Design the screw of a hand jack rated at 147 kN. It turns in place, and a keyed bronze nut climbs it. The load must never run it back, even greased.

All heights are from the gear's seat, which carries the screw. Below the seat the gear has a hexagon bore 30 mm across flats and 14 long, then a recess 40 mm wide and 4 deep for a retaining ring. Above it, a counterbore 45.2 mm wide takes whatever rests on the seat. The nut is 84 mm long, with a Tr 32 x 6 thread. It must stop with its lower face at 6 mm, and travel 125 mm up from there. At the top it meets a stop nut, M24 x 1.5, 34 mm across and 16 high, locked by a 5 mm cross pin 13 mm above the stop nut's lower face. The ram's ceiling comes down to 234 mm. The thread takes 410 N m at full load.

The weakest loaded section is the relief between collar and thread, 24.8 mm across. It sees 147 kN / 483 mm² = 304 MPa of compression and 137 MPa of torsion, 386 MPa combined. Structural steel would yield, so I take 42CrMo4 bar, bought hardened and tempered, and turn it.

The lead angle of Tr 32 x 6 is 3.8°, below the friction angle of about 6° for greased bronze, so the thread holds the load by itself.

The collar is 44 mm wide and 6 thick. It rests on the gear and is also the nut's lower stop. Below it, an 18 mm spigot is milled to a hexagon 29.8 across flats, which slides into the gear, and ends in a groove for a 28 mm circlip. The thread runs to 215 mm above the seat: 6 of collar, 84 of nut and 125 of travel. An 18 mm stud, cross-drilled 5 mm, carries the stop nut. The top is at 233 mm, 1 mm under the ceiling.

CAD program (CadQuery, mm):

```python
"""Lifting screw. Its hexagon slides into the gear, and a circlip keeps it there.

z = 0 is the screw's lower end, 18 mm below the gear's seat.
PLUG_FLOOR, HUB_Z, SCREW_Z, RAM_CLOSED and STOP_Z are heights from the ground under the jack.
"""

import math
import cadquery as cq

PLUG_FLOOR = 7
HUB_Z = PLUG_FLOOR + 1
SCREW_D = 32
LEAD = 6
SCREW_ROOT = 25
THREAD_TIP = 2
THREAD_ANGLE = 30
SPIGOT_AF, SPIGOT_D, SPIGOT_L, COLLAR_D, COLLAR_H, RELIEF_D, RELIEF_L = 30, 34, 18, 44, 6, 24.8, 6
CLIP_D, CLIP_GROOVE_W, CLIP_Z = 28, 1.6, 2.3  # DIN 471
NUT_L = 60
NUT_FLANGE = 24
STOP_D = 34
STUD_D = 24
STUD_L = 18
STOP_PIN_D = 5
STOP_PIN_Z = 13
CENTRE_L = 4
SCREW_Z = HUB_Z
STROKE = 125
COLLAR_TOP = SPIGOT_L + COLLAR_H
RAM_CLOSED = SCREW_Z + COLLAR_TOP + NUT_FLANGE
STOP_Z = RAM_CLOSED + STROKE + NUT_L
EXTERNAL_CIRCLIP_GROOVE = 26.6  # groove diameter


def tan(angle):
    return math.tan(math.radians(angle))


def outline(points):
    """A sketch through corners (x, y); a third number is the corner's radius or, if negative, its chamfer."""
    corners = [p[:2] for p in points]
    sketch = cq.Sketch().polygon([*corners, corners[0]])
    for x, y, size in (p for p in points if len(p) == 3):
        corner = sketch.reset().vertices(cq.selectors.NearestToPointSelector((x, y, 0)))
        sketch = corner.fillet(size) if size > 0 else corner.chamfer(-size)
    return sketch.reset()


def turned(points):
    """A round body from its half section (r, z) about Z."""
    return cq.Workplane("XZ").placeSketch(outline(points)).revolve(360, (0, 0, 0), (0, 1, 0))


def thread_grooves(root_d, crest_d, start, turns):
    """The trapezoidal thread's groove, one solid a turn."""
    root, past = root_d / 2, crest_d / 2 + math.copysign(0.3, crest_d - root_d)
    mouth = THREAD_TIP / 2 + abs(past - root) * tan(THREAD_ANGLE / 2)
    groove = (
        cq.Workplane("XZ")
        .polyline([(root, -THREAD_TIP / 2), (past, -mouth), (past, mouth), (root, THREAD_TIP / 2)])
        .close()
        .sweep(cq.Wire.makeHelix(LEAD, LEAD, root), isFrenet=True)
    )
    return [groove.translate((0, 0, start + k * LEAD)).val() for k in range(turns)]


THREAD_FROM, THREAD_END = COLLAR_TOP + 4, STOP_Z - SCREW_Z
SCREW_L = THREAD_END + STUD_L
SPIGOT_FROM, HEX_PLAY = CLIP_Z + CLIP_GROOVE_W, 0.2
SCREW_TAIL = [(CLIP_D / 2, 0, -0.5), (CLIP_D / 2, CLIP_Z), (EXTERNAL_CIRCLIP_GROOVE / 2, CLIP_Z), (EXTERNAL_CIRCLIP_GROOVE / 2, SPIGOT_FROM)]
SCREW_SPIGOT = [(SPIGOT_D / 2, SPIGOT_FROM, -1), (SPIGOT_D / 2, SPIGOT_L, 0.5), (COLLAR_D / 2, SPIGOT_L), (COLLAR_D / 2, COLLAR_TOP)]
SCREW_RELIEF = [(RELIEF_D / 2, COLLAR_TOP, 1.5), (RELIEF_D / 2, COLLAR_TOP + RELIEF_L, 1.5), (SCREW_D / 2, COLLAR_TOP + RELIEF_L + 4)]
SCREW_TOP = [(SCREW_D / 2, THREAD_END, -1), (STUD_D / 2, THREAD_END, 0.8), (STUD_D / 2, SCREW_L, -1)]
SCREW_TURNS = (THREAD_END - THREAD_FROM) // LEAD + 1

body = turned([(0, 0), *SCREW_TAIL, *SCREW_SPIGOT, *SCREW_RELIEF, *SCREW_TOP, (CENTRE_L * tan(30), SCREW_L), (0, SCREW_L - CENTRE_L)])
threaded = body.val().cut(*thread_grooves(SCREW_ROOT, SCREW_D, THREAD_FROM, SCREW_TURNS)).clean()

hex_r = (SPIGOT_AF - HEX_PLAY) / 2 / math.cos(math.radians(30))  # to a corner
hexagon = [(hex_r * math.cos(math.radians(a)), hex_r * math.sin(math.radians(a))) for a in range(0, 360, 60)]
around_hexagon = cq.Workplane("XY").circle(COLLAR_D).polyline(hexagon).close().extrude(SPIGOT_L)
stop_pin_hole = (
    cq.Workplane("YZ", origin=(0, 0, THREAD_END + STOP_PIN_Z))
    .circle(STOP_PIN_D / 2)
    .extrude(STOP_D / 2, both=True)
)

result = cq.Workplane(obj=threaded).cut(around_hexagon).cut(stop_pin_hole)
```
